- The floor of a humanoid's ankle fork, between the joint and a force sensor on the foot.
- Origin: on the upper face, below the ankle's centre; y runs to the rear. The ankle's axes lie 62 mm above.
- Below: the sensor's 71 mm face, with a 20 mm spigot 2 mm high, six M5 on a 42 mm circle, and two 5 mm dowels at y = ±21 that stand out 5 mm. The bought sensor's dowels may be out of place by 0.06 mm.
- Front: an upright 8 mm plate at y = -51 holds a bearing centred at y = -53.5. Three M5 at x = 0 and ±11, 5 mm dowels at x = ±22, all 6 mm below the upper face.
- Rear: a drive with a flat foot, 56 mm wide, y = 71 to 107. Four M5 at x = ±19, y = 78 and 100; 5 mm dowels at x = ±19, y = 89. Its bearing is centred at y = 68.
- Loads: 726 N of weight, 120 N m of pitching, 60 N m of rolling from the rear drive, 60 N m of twist about the vertical.
- Two yearly.

The front plate and the rear drive must stay in line, so one flat bar carries both: 158 x 56 x 12 mm, milled from 6061-T6 plate.

Pitching puts 120 / 0.1215 = 988 N on each bearing, and at the rear one the weight adds 726 x 53.5 / 121.5 = 320 N. At the sensor's edge, 32.5 mm from the rear bearing, that is 43 N m, or 43,000 / 1,344 = 32 MPa. Rolling twists the bar between the rear drive and the sensor, with 60,000 / (0.295 x 56 x 12²) = 25 MPa of shear. Together that is √(32² + 3 x 25²) = 54 MPa, and 6061-T6 yields at 240 MPa.

Two round holes might not go over the sensor's scattered dowels. One hole is therefore round and the other a slot, 5.04 x 6 mm, pointing at the first. The centre hole is 20.5 mm, so the spigot stays free and does not fight the dowels.

Against twist, six screws at 5 kN hold 6 x 5,000 x 0.15 x 0.021 = 95 N m by friction. They are countersunk in the upper face, to keep the fork clear. The front edge has three M5 threads and two dowel holes for the upright plate.

The model, in CadQuery:

```python
"""Leg fork base. z = 0 is the upper face, inside the fork, and z runs down to the sensor. The rear end carries the roll drive, and the front end an upright plate, here called an ear. The cross is the joint's middle piece, which turns between the two."""

from math import cos, radians, sin
import cadquery as cq

PITCH = {1.6: 0.35, 2: 0.4, 2.5: 0.45, 3: 0.5, 4: 0.7, 5: 0.8}
CLEAR = {1.6: 1.8, 2: 2.4, 2.5: 2.9, 3: 3.4, 4: 4.5, 5: 5.5}
SUNK_HEAD = {3: 6.72, 4: 8.96, 5: 11.2}  # ISO 10642
SLIP = 0.04
LEAD_IN = 0.5
DOWEL_LEAD_IN = 0.3
LARGE = dict(
    head_t=8, pilot=20, lip=5, bearing=(30, 55, 10), hub_out=3, cup_l=29,
    output=dict(m=5, n=6, circle=42, start=0, dowel=5, dowel_at=90),
    foot=dict(m=5, width=56, depth=40, spread=(38, 22)))
SPIGOT = 2
cap_z = LARGE["head_t"] + 1
bearing_z = cap_z + LARGE["lip"]
cup_z = bearing_z + LARGE["bearing"][2] + LARGE["hub_out"]
gear = cup_z + LARGE["cup_l"] + SPIGOT
RUN = 2
CROSS = dict(pad=49)
BASE_T = 12
EAR_SCREWS = (-11, 0, 11)
EAR_DOWELS = (-22, 22)
SENSOR_SLOT = dict(width=LARGE["output"]["dowel"] + SLIP, length=6, depth=6)
SENSOR_SPIGOT_HOLE = LARGE["pilot"] + 0.5


def circle(n, d, start):
    """The points of a bolt circle."""
    turns = [radians(start + 360 * i / n) for i in range(n)]
    return [(d / 2 * cos(t), d / 2 * sin(t)) for t in turns]


def dowel_points(pattern):
    """Two dowels lie opposite each other on a bolt circle."""
    return circle(2, pattern["circle"], pattern["dowel_at"])


def flipped(points):
    """The same points as seen on the face that looks toward -z."""
    return [(x, -y) for x, y in points]


front, back = -CROSS["pad"] - RUN, CROSS["pad"] + gear
top = cq.Workplane("XY", origin=(0, 0, BASE_T))
bottom = cq.Workplane(cq.Plane(origin=(0, 0, 0), xDir=(1, 0, 0), normal=(0, 0, -1)))
front_end = cq.Workplane("XZ", origin=(0, front, BASE_T / 2))


def seats(body, points, d, lead_in):
    """Reamed holes through the plate, with a lead-in on both faces."""
    return (
        body.copyWorkplane(top).pushPoints(points).cskHole(d, d + 2 * lead_in, 90)
        .copyWorkplane(bottom).pushPoints(flipped(points)).cskHole(d, d + 2 * lead_in, 90)
    )


foot = LARGE["foot"]
base = (
    cq.Workplane("XY", origin=(0, (front + back) / 2, 0))
    .box(foot["width"], back - front, BASE_T, centered=(True, True, False))
)

# The sensor's spigot, screws and dowels
output = LARGE["output"]
dowels = dowel_points(output)
base = seats(base, [(0, 0)], SENSOR_SPIGOT_HOLE, LEAD_IN)
base = (
    base.copyWorkplane(bottom)
    .pushPoints(flipped(circle(output["n"], output["circle"], output["start"])))
    .cskHole(CLEAR[output["m"]], SUNK_HEAD[output["m"]], 90)
)
base = seats(base, dowels[1:], output["dowel"], DOWEL_LEAD_IN)

# The slot's length lies along the line of the two dowels
x, y = dowels[0]
reach = SENSOR_SLOT["length"] / 2 + 0.5
slot_rim = cq.selectors.BoxSelector(
    (x - reach, y - reach, BASE_T - 0.1), (x + reach, y + reach, BASE_T + 0.1), boundingbox=True)
base = (
    base.copyWorkplane(top).pushPoints(dowels[:1])
    .slot2D(SENSOR_SLOT["length"], SENSOR_SLOT["width"], output["dowel_at"])
    .cutBlind(-SENSOR_SLOT["depth"])
    .edges(slot_rim).chamfer(DOWEL_LEAD_IN)
)

# The ear's blind threads, with the tap drill's run-out under them, and its dowels
ear_screws = [(x, 0) for x in EAR_SCREWS]
base = (
    base.copyWorkplane(front_end).pushPoints(ear_screws).hole(5, 10)
    .copyWorkplane(front_end).pushPoints(ear_screws).hole(5 - PITCH[5], 10 + 2 * PITCH[5])
    .copyWorkplane(front_end).pushPoints([(x, 0) for x in EAR_DOWELS])
    .cskHole(5, 5 + 2 * DOWEL_LEAD_IN, 90, 5)
)

# The plate's holes for a footed housing
foot_y = CROSS["pad"] + foot["depth"]
base = (
    base.copyWorkplane(top).center(0, foot_y)
    .rarray(*foot["spread"], 2, 2)
    .hole(CLEAR[foot["m"]])
)
base = seats(base, [(s * foot["spread"][0] / 2, foot_y) for s in (-1, 1)], foot["m"], DOWEL_LEAD_IN)

result = base
```
